On each rotor of a toy helicopter two links pass the tilt of a stabiliser bar down to the blade holder, which makes four per toy and 1.2 million a year. Each joins two 1.4 mm nylon balls on 0.85 mm necks that point outward, both 6.3 mm from the mast and 8.2 mm apart in height. The links lean up to 11 degrees as the rotor turns at 3,560 rpm, must move without stiffness or slack, and are pushed on by hand from outside.

Stiff links would hold the blades, and loose ones would let them flutter, so the sockets decide this part. Each is a ball-shaped hollow with 0.02 mm of play on the radius, 8.2 mm from the other.

The mouth is 1.28 mm wide, so a 1.4 mm ball has to snap through it. A slit 0.9 mm wide splits each socket into two jaws that spring apart for this. PA6 is springy enough, both for assembly and for coming off the mould's ball-shaped pins. The mouths face the mast. Spinning pulls a 0.03 g link outward, but only with about 0.03 N.

The heads are 2.7 mm across to give the jaws some thickness, and a 1.3 x 1.1 mm shank joins them with rounded corners. Both ends are the same, so it doesn't matter which way up a link is fitted.

The part in build123d (millimetres):

```python
"""Link."""

import functools
import math
from build123d import *

gap = 0.05  # the shank's round ends stay this far inside the heads; also the tolerance for finding the corners to round
lead_in = 0.3
socket_play = 0.02  # of a ball in its socket, on the radius
link_l = 8.2
ball_d = 1.4
link_head_d, link_back, link_edge_r, link_mouth_d, link_face = 2.7, 1.35, 0.35, 1.28, 0.7
link_shank, link_blend_r = (1.3, 1.1), 1.2  # width, thickness
link_slit_w, link_slit_y = 0.9, 0.6  # parts each socket into two jaws that spring over the ball
LEFT = (0, -1, 0)
RIGHT = (0, 1, 0)


def flank(y):
    """The plane at y, drawn in x and z."""
    return Plane.XZ.offset(-y)


def polygon(plane, points, inset=0):
    """A closed outline; a third number rounds that corner."""
    corners = [p[:2] for p in points]
    clockwise = sum(a[0] * b[1] - b[0] * a[1] for a, b in zip(corners, corners[1:] + corners[:1])) < 0
    with BuildSketch(plane) as sketch:
        Polygon(*corners[::-1 if clockwise else 1], align=None)
        for u, v, radius in (p for p in points if len(p) == 3):
            fillet(sketch.vertices().sort_by_distance((u, v, 0))[0], radius)
        if inset:
            offset(amount=-inset, kind=Kind.INTERSECTION)
    return sketch.sketch


def rectangle(plane, u0, u1, v0, v1):
    return polygon(plane, [(u0, v0), (u1, v0), (u1, v1), (u0, v1)])


def circles(plane, centres, d):
    with BuildSketch(plane) as sketch:
        with Locations(*centres):
            Circle(d / 2)
    return sketch.sketch


def link_slits():
    with BuildPart() as part:
        for z in (0, link_l):
            extrude(rectangle(flank(link_slit_y), -link_head_d, link_head_d, z - link_slit_w / 2, z + link_slit_w / 2), link_head_d, dir=LEFT)
    return part.part


@functools.cache
def make_link():
    """It stands along z on its lower socket; both sockets open toward -y."""
    socket_r, ends = ball_d / 2 + socket_play, [(0, 0), (0, link_l)]
    mouth_y = -math.sqrt(socket_r ** 2 - link_mouth_d ** 2 / 4)
    mouth = [(0, mouth_y), (link_mouth_d / 2, mouth_y), ((link_mouth_d + lead_in) / 2, -link_face), (0, -link_face)]
    with BuildPart() as socket:
        with BuildSketch():
            Circle(socket_r)
            add(polygon(Plane.XY, mouth))
            split(bisect_by=Plane.YZ)
        revolve(axis=Axis.Y)
    with BuildPart() as part:
        extrude(circles(flank(-link_face), ends, link_head_d), link_face + link_back, dir=RIGHT)
        fillet(part.edges().group_by(Axis.Y)[-1], link_edge_r)
        with BuildSketch(flank(0)) as outline:
            add(circles(Plane.XY, ends, link_head_d - 2 * gap))
            add(rectangle(Plane.XY, -link_shank[0] / 2, link_shank[0] / 2, 0, link_l))
            fillet([v for v in outline.vertices() if abs(abs(v.X) - link_shank[0] / 2) < gap], link_blend_r)
        extrude(amount=link_shank[1] / 2, both=True)
        with Locations((0, 0, 0), (0, 0, link_l)):
            add(socket.part, mode=Mode.SUBTRACT)
        add(link_slits(), mode=Mode.SUBTRACT)
    return part.part


result = make_link()
```
